At the top of a rotary evaporator's hollow column, a part is needed that holds the upper ends of the lift's two guide rods and its rack, and to which the cap is screwed. Positions are from the middle of the column's front edge, sideways and back: 16 mm rods at ±27, 24, ending 5 mm above the column; a rack tenon 3 mm wide from 60 to 70 mm back; M5 threads in the column at ±41, 9 and ±33, 96; and the cap's M3 screw at 0, 24, with the cap's skirt standing on the outer 1.9 mm of the column's outline. That outline is 105 mm deep, with 6 mm corners and bowed sides: 100 mm wide at the front, 97 mm at half depth and 82 mm at the back. Filled glass pulls the rods forward with about 60 N x 147 / 483 = 18 N at this end, the rack can push up with 56 N, and 3,000 a year are made for a damp laboratory.

Everything this part holds lies in one plane, so it is a flat 3 mm blank of DC01, laser-cut without a tool and zinc-plated against damp.

The rod holes decide whether the carriage runs freely. The laser leaves them at 15 mm and they are then drilled to 15.5 and reamed to 16.03, which gives the rods 0.03 mm of play. The four column holes are 5.5 mm for M5 screws, so the plate can settle on the rods before it is tightened.

The rack's tenon enters a slot of 3.4 x 10.4 mm, with 0.2 mm of play all round. The rack's shoulders push against the underside, and the column screws take that load.

An M3 thread for the cap goes straight into the plate: 3 mm at 0.5 mm pitch gives six turns, enough for a cover.

The outline follows the column's, 2.3 mm inside it. That leaves about 0.4 mm to the cap's skirt, so the plate also centres the cap.

CAD program (FreeCAD, mm):

```python
"""Top plate."""

import math

import FreeCAD as App
import Part
from FreeCAD import Vector

SIDES = (-1, 1)
WALL = 2.5
PLATE = 3
COLUMN_W = 100
COLUMN_BACK_W = 82
COLUMN_D = 105
PORTS = [(s * x, y) for s in SIDES for x, y in ((41, 9), (33, 96))]
PLUG_Y = 24
PLUG_M = 3
ROD_D = 16
RODS = [(-27, 24), (27, 24)]
TENON_Y = (60, 70)


def column_solid(inset, height):
    """Column outline, inset and extruded, with rounded corners."""
    front, back = COLUMN_W / 2, COLUMN_BACK_W / 2
    side = Part.Circle(Vector(front, 0, 0), Vector(front - 1.5, COLUMN_D / 2, 0), Vector(back, COLUMN_D, 0))
    center, radius = side.Center, side.Radius - inset

    def side_point(s, y):
        x = center.x + math.sqrt(radius**2 - (y - center.y) ** 2)
        return Vector(s * x, y, 0)

    y0, y1 = inset, COLUMN_D - inset
    left, right = [[side_point(s, y) for y in (y0, COLUMN_D / 2, y1)] for s in SIDES]
    outline = Part.Wire([
        Part.LineSegment(left[0], right[0]).toShape(),
        Part.Arc(*right).toShape(),
        Part.LineSegment(right[2], left[2]).toShape(),
        Part.Arc(*reversed(left)).toShape(),
    ])
    solid = Part.Face(outline).extrude(Vector(0, 0, height))
    # only the upright corner edges are centred at half height
    corners = [e for e in solid.Edges if abs(e.CenterOfMass.z - height / 2) < 1e-4]
    return solid.makeFillet(6 - inset, corners)


def hole(x, y, d):
    """Round hole through the plate."""
    return Part.makeCylinder(d / 2, PLATE + 2, Vector(x, y, -1))


plate = column_solid(WALL - 0.2, PLATE)

cuts = [hole(x, y, 5.5) for x, y in PORTS]
cuts += [hole(x, y, ROD_D + 0.03) for x, y in RODS]
cuts.append(hole(0, PLUG_Y, PLUG_M))

slot_w = PLATE + 0.4
slot_l = TENON_Y[1] - TENON_Y[0] + 0.4
cuts.append(Part.makeBox(slot_w, slot_l, PLATE + 2, Vector(-slot_w / 2, TENON_Y[0] - 0.2, -1)))

result = plate.cut(cuts)
Part.show(result)
```
